- One of 18 cups that lift cardboard cartons from above; 9,000 a year.
- It pushes by hand onto a fitting. From the fitting's shoulder, the datum: a stem Ø11.5 × 9 mm, then a barb Ø13.5 with a 0.5 mm land, tapering to Ø10 at 14 mm. Air passes through a 7 mm bore.
- Neighbouring cups stand 44 mm away both ways.
- Pull: 38 N before it lets go at −60 kPa; 19 N in normal lifting.
- The lip must give way by at least 17 mm and follow a top that slants by 4°.
- No taller than 60 mm from the shoulder.
- −10 to 60 °C, dusty board.

Seventeen millimetres of travel in a 60 mm height calls for a bellows. Silicone of 50 Shore A keeps much the same stiffness over the temperature range. It also stretches enough for moulding: the cavity splits, and the core's 37.7 mm rib must leave through the 17.6 mm throat, 2.1 times its size.

The folds and lip are 42.5 mm across, which leaves 1.5 mm between relaxed neighbours. With 22 mm waists the mean diameter is 32.3 mm, so −60 kPa gives at most 49 N. I expect about 38 N once the folds yield, to be confirmed on a plate.

The wall is 2.4 mm at the waist, so that the folds stay round under vacuum. The first fold has a thicker base, which carries the closed folds. The lip thins to 0.8 mm at its edge to follow the board.

The neck's 11 mm bore grips the stem, and a ledge at 9 mm catches the barb by 1 mm all round.

CAD program (build123d, mm):

```python
"""Suction cup. Bellows of 2.5 folds."""

import math
from build123d import *

LEAD_IN = 0.5
CUP_H, LIP_D, LIP_T, LIP_LAND = 47, 42.5, 0.8, 0.6
THROAT_D, THROAT_Z, THROAT_R = 17.6, 41.7, 0.8
FOLD_D, FOLD_Z, FOLD_R = 42.5, (19.5, 36), (3.5, 2.8)
WAIST_D, WAIST_Z, WAIST_R = (22, 22), (28, 40.5), (1.2, 0.6)
NECK_D, NECK_L, NECK_R, NECK_END_R = 21, 9, 1.5, 1
CUP_WALL, THROAT_WALL, CREASE_R, NECK_BORE = 2.4, 2.2, 0.5, 11  # the wall keeps the folds round under vacuum as the load draws them out
LEDGE_D, BOWL_D, BOWL_RISE = 15, 16, 6  # the ledge that the barb catches, and the bowl round its tip
BASE_WALL, BASE_Z = 3, 21  # inside the first fold: its base is thicker, carries the closed folds and keeps them from spreading


def wrapped(circles):
    """A face whose edge runs round circles (x, y, radius): to the left if the radius is positive, a corner if it is 0."""
    runs = []
    for (x0, y0, r0), (x1, y1, r1) in zip(circles, circles[1:] + circles[:1]):
        way = math.atan2(y1 - y0, x1 - x0) - math.asin((r1 - r0) / math.hypot(x1 - x0, y1 - y0))
        runs.append([Vector(x + r * math.sin(way), y - r * math.cos(way)) for x, y, r in ((x0, y0, r0), (x1, y1, r1))])
    with BuildSketch() as face:
        with BuildLine():
            for (start, end), (after, _) in zip(runs, runs[1:] + runs[:1]):
                Line(start, end)
                if (after - end).length > 1e-6:
                    TangentArc(end, after, tangent=end - start)
        make_face()
    return face.sketch


crests = [(FOLD_D / 2 - r, z, r) for z, r in zip(FOLD_Z, FOLD_R)]
waists = [(d / 2 + r, z, -r) for d, z, r in zip(WAIST_D, WAIST_Z, WAIST_R)]
outside = [(NECK_D / 2 - NECK_END_R, NECK_END_R, NECK_END_R), (NECK_D / 2 + NECK_R, NECK_L, -NECK_R), crests[0], waists[0], crests[1], waists[1]]
lip = [(LIP_D / 2, CUP_H - LIP_T, 0), (LIP_D / 2, CUP_H, 0), (LIP_D / 2 - LIP_LAND, CUP_H, 0)]
throat = [(THROAT_D / 2 + THROAT_R, THROAT_Z, THROAT_R), (THROAT_D / 2 + THROAT_WALL, WAIST_Z[1] - WAIST_R[1], THROAT_WALL)]
creases = [(FOLD_D / 2 - wall - CREASE_R, z, -CREASE_R) for wall, z in ((BASE_WALL, BASE_Z), (CUP_WALL, FOLD_Z[1]))]
inside = [creases[1], (WAIST_D[0] / 2 + WAIST_R[0], WAIST_Z[0], WAIST_R[0] + CUP_WALL), creases[0]]
neck = [(BOWL_D / 2, NECK_L + BOWL_RISE, 0), (LEDGE_D / 2, NECK_L, 0), (NECK_BORE / 2, NECK_L, 0), (NECK_BORE / 2, LEAD_IN, 0), (NECK_BORE / 2 + LEAD_IN, 0, 0)]
with BuildPart() as cup:
    with BuildSketch(Plane.XZ):
        add(wrapped(outside + lip + throat + inside + neck))
    revolve(axis=Axis.Z)

result = cup.part
```
